- Carries the welding wire spool on the side of a robot's shoulder gearbox.
- Datum: the gearbox axis, seen from outside. It is the robot's left gearbox, so forward is to the left. The spool's axis lies 18 forward and 101 above it.
- Gearbox: four bosses with M8 threads on a 176 circle round the datum, the first 7° above straight forward. Their faces are level with the hub inside them.
- Spool axle: a 20 mm end with a 40 mm collar outside the bracket, to be fixed for good.
- A thin plastic shell lies flat against the bracket's outer face. Three M6 screws hold it, on a 76 circle round the spool's axis, one straight below.
- Below and behind, the M12 nut of a bearing cup leaves 109 free from the datum, and its stem stands 5 above the bosses' faces. The motor beyond it leaves 138.
- Load: 16 kg, centred 74 outside the outer face, moving with the robot.
- 1,000 a year, in a dusty cell.

The bosses and the hub are level and the shell needs a flat back, so a flat plate does the job. It is laser cut from 8 mm mild steel and drilled in a jig.

The thickness comes from the four M8 screws. Their heads must sink below the shell, and the countersinks go 5 mm deep, which leaves 3 mm under them. Strength is no issue: 16 × 9.81 × 0.074 = 11.6 N m on the section through the axle hole, about 100 × 8 mm net, gives 11 MPa.

The outline wraps two circles: radius 102 round the gearbox axis, to hold the bosses, and radius 60 round the spool's axis. It stays 7 mm clear of the bearing cup's nut, and well clear of the motor. The axle is pressed into a reamed 20 mm hole until its collar seats. The three M6 threads are cut in the plate, so the shell needs no nuts behind it.

The part in build123d (millimetres):

```python
"""Spool bracket. The origin lies on the spool's axis, in the robot's middle plane; x points forward, y down and z outward."""

import math
from collections import namedtuple
from functools import cache
from build123d import *

SHOULDER_X, SHOULDER_Z = 150, 475  # the gearbox axis, forward of the robot's upright axis and above its base
LEAD_IN, PIN_LEAD_IN = 0.5, 0.3  # chamfer at seats and shaft ends, and at pin holes
DRILL_POINT, JIG_POINT = 140, 118
PITCH = {3: 0.5, 4: 0.7, 5: 0.8, 6: 1, 8: 1.25, 10: 1.5, 12: 1.75, 14: 1.5, 16: 2, 20: 1.5}  # M14 and M20 are fine
Z = Vector(0, 0, 1)
Holes = namedtuple("Holes", "kind d depth out at through point", defaults=(DRILL_POINT,))  # at: the mouths; out: the way they face


def tapped(d, depth, out, at, through=False):
    return Holes("tapped", d, depth, out, at, through)


def reamed(d, depth, out, at, through=False):
    return Holes("reamed", d, depth, out, at, through)


def countersunk(screw, depth, out, at):
    """A clearance hole for an ISO 10642 screw."""
    return Holes("countersunk", screw + 0.5, depth, out, at, True)


def polar(r, angle, centre=(0, 0)):
    return centre[0] + r * math.cos(math.radians(angle)), centre[1] + r * math.sin(math.radians(angle))


def bolt_circle(d, count, start=0, centre=(0, 0)):
    return [polar(d / 2, start + 360 * k / count, centre) for k in range(count)]


def at_z(z, points):
    return [(x, y, z) for x, y in points]


def arcs_of(circles):
    """Start, middle and end of the arc that a band, laid anticlockwise, makes on each circle."""
    normals = [math.degrees(math.atan2(b[1] - a[1], b[0] - a[0]) - math.acos((a[2] - b[2]) / math.dist(a[:2], b[:2])))
               for a, b in zip(circles, circles[1:] + circles[:1])]
    arcs = []
    for (x, y, r), start, end in zip(circles, normals[-1:] + normals, normals):
        sweep = (end - start) % 360 if r > 0 else -((start - end) % 360)
        arcs.append([polar(r, start + sweep * part, (x, y)) for part in (0, 0.5, 1)])
    return arcs


def outline(circles, plane=Plane.XY):
    """The face inside that band."""
    with BuildSketch(plane) as sketch:
        if len(circles) == 1:
            with Locations(circles[0][:2]):
                Circle(circles[0][2])
        else:
            arcs = arcs_of(circles)
            with BuildLine():
                for arc, following in zip(arcs, arcs[1:] + arcs[:1]):
                    ThreePointArc(*arc)
                    Line(arc[2], following[0])
            make_face()
    return sketch.sketch.face()


def half_section(points):
    """The face through (radius, z) points; a third number rounds that corner."""
    with BuildSketch(Plane.XZ) as section:
        with BuildLine():
            Polyline(*[p[:2] for p in points], close=True)
        make_face()
        for r, z, size in (p for p in points if len(p) == 3):
            fillet(section.vertices().sort_by_distance((r, z, 0))[0], size)
    return section.sketch.face()


def pilot(holes):
    """Diameter and full depth of the drill that starts a hole."""
    if holes.kind == "tapped":
        return holes.d - PITCH[holes.d], holes.depth + (0 if holes.through else 3 * PITCH[holes.d])
    if holes.kind == "reamed":
        return round(holes.d - 0.2, 1), holes.depth + (0 if holes.through else 0.5 if holes.point == JIG_POINT else 1)
    return holes.d, holes.depth


HEAD_SUNK = 0.3  # a countersunk head under the face


def sink_diameter(holes):
    return round(2.24 * (holes.d - 0.5) + 2 * HEAD_SUNK, 2)


def drill(*tables):
    """Cuts the holes into the piece that is being built."""
    for holes in tables:
        r, (core, deep) = holes.d / 2, pilot(holes)
        mouth = {"bored": LEAD_IN, "reamed": PIN_LEAD_IN, "countersunk": sink_diameter(holes) / 2 - r}.get(holes.kind, 0)
        pointed = not holes.through and holes.kind in ("tapped", "drilled", "reamed")
        points = [(0, 0), (r + mouth, 0), *([(r, -mouth)] if mouth else []), (r, -holes.depth)]
        if deep > holes.depth:
            points += [(core / 2, -holes.depth), (core / 2, -deep)]
        points.append((0, -deep - pointed * core / 2 / math.tan(math.radians(holes.point / 2))))
        cutter = Solid.revolve(half_section(points), 360, Axis.Z)
        with Locations(*[Plane(p, z_dir=holes.out).location * Rot(0, 0, 37) for p in holes.at]):
            add(cutter, mode=Mode.SUBTRACT)


GEAR_LINE = 232  # from the gearbox axis to the motor, degrees from forward
LID_HUB = 178
SPOOL_BOSSES = bolt_circle(176, 4, 45)


def in_case(points):
    """Turns points or circles whose x runs toward the motor, so that x is forward and y up."""
    return [(*polar(y, GEAR_LINE + 90, polar(x, GEAR_LINE)), *rest) for x, y, *rest in points]


SPOOL_X, SPOOL_Z = 168, 576  # the spool's axis, measured as the gearbox axis is
SPOOL_BRACKET_T = 8
SHELL_BACK = LID_HUB + SPOOL_BRACKET_T
SPOOL_FIXINGS = [(x + SHOULDER_X - SPOOL_X, SPOOL_Z - SHOULDER_Z - y) for x, y in in_case(SPOOL_BOSSES)]
SPOOL_BRACKET = [(0, 0, 60), (SHOULDER_X - SPOOL_X, SPOOL_Z - SHOULDER_Z, 102)]
AXLE_SCREWS = bolt_circle(76, 3, 90)
SPOOL_BRACKET_HOLES = [countersunk(8, SPOOL_BRACKET_T, Z, at_z(SHELL_BACK, SPOOL_FIXINGS)), tapped(6, SPOOL_BRACKET_T, Z, at_z(SHELL_BACK, AXLE_SCREWS), True),
                       reamed(20, SPOOL_BRACKET_T, Z, [(0, 0, SHELL_BACK)], True)]


@cache
def make_spool_bracket():
    with BuildPart() as bracket:
        extrude(outline(SPOOL_BRACKET, Plane.XY.offset(LID_HUB)), SPOOL_BRACKET_T, dir=Z)
        drill(*SPOOL_BRACKET_HOLES)
    return bracket.part


result = make_spool_bracket()
```
